A vehicle's control cabinet is made of 2 mm steel sheet and stands on two inward-folded feet. It is bolted down from below, where nobody can hold a nut inside. This part lies on each foot and receives the bolts.
- Datum: inner edge of the foot, and the middle bolt.
- Three M8 bolts, 10 mm from that edge, at -80, 0 and +80 mm. They reach 8.4 mm above the foot's upper face.
- The cabinet wall rises 30 mm from the edge, with a 2 mm inside bend radius.
- A person leaning on the console lifts a front bolt with up to 230 N.
- The cabinet must come off again for repairs, with the threads unharmed.
- 60 a year, painted with the cabinet.

Threads in 2 mm sheet would strip, and loose nuts can't be reached, so the threads belong in something solid that stays in the cabinet. A flat bar of S235, welded to the foot, does that for all three bolts at once and spreads their pull along the thin sheet.

It is 8 mm thick: the bolts fill the whole thread and stand out by 0.4 mm. That gives M8 more than six turns, far beyond what 230 N needs, and enough for repeated tightening.

The width is 26 mm. It starts flush with the foot's edge and ends 2 mm short of the bend radius, so it lies flat. At 200 mm long it has 16 mm of metal beyond each end thread.

The blank is laser-cut, with 6.8 mm core holes. A tap follows its core hole, so the bar is lined up before it is welded: stepped pins, 9 mm in the foot's holes and 6.8 mm in the bar's, hold both ends in place. Tapping waits until the bar is welded and is done through the foot, so that heat and spatter can't spoil the threads.

CAD program (CadQuery, mm):

```python
"""Foot bar, drawn where it lies in the vehicle: the foot's inner edge is at x = 238, the middle bolt at y = 200, and z = 0 is halfway through the bar."""

import cadquery as cq

PLATE = 8
FOOT_X = 238
FOOT_BAR = (26, 200)
FOOT_BOLTS = [(248, y) for y in (120, 200, 280)]


def make_foot_bar():
    (width, length), middle = FOOT_BAR, FOOT_BOLTS[1][1]
    return (
        cq.Workplane("XY")
        .center(FOOT_X + width / 2, middle)
        .rect(width, length)
        .extrude(PLATE / 2, both=True)
        .cut(
            cq.Workplane("XY")
            .pushPoints(FOOT_BOLTS)
            .circle(8 / 2)  # M8
            .extrude(PLATE, both=True)
        )
    )


result = make_foot_bar()
```
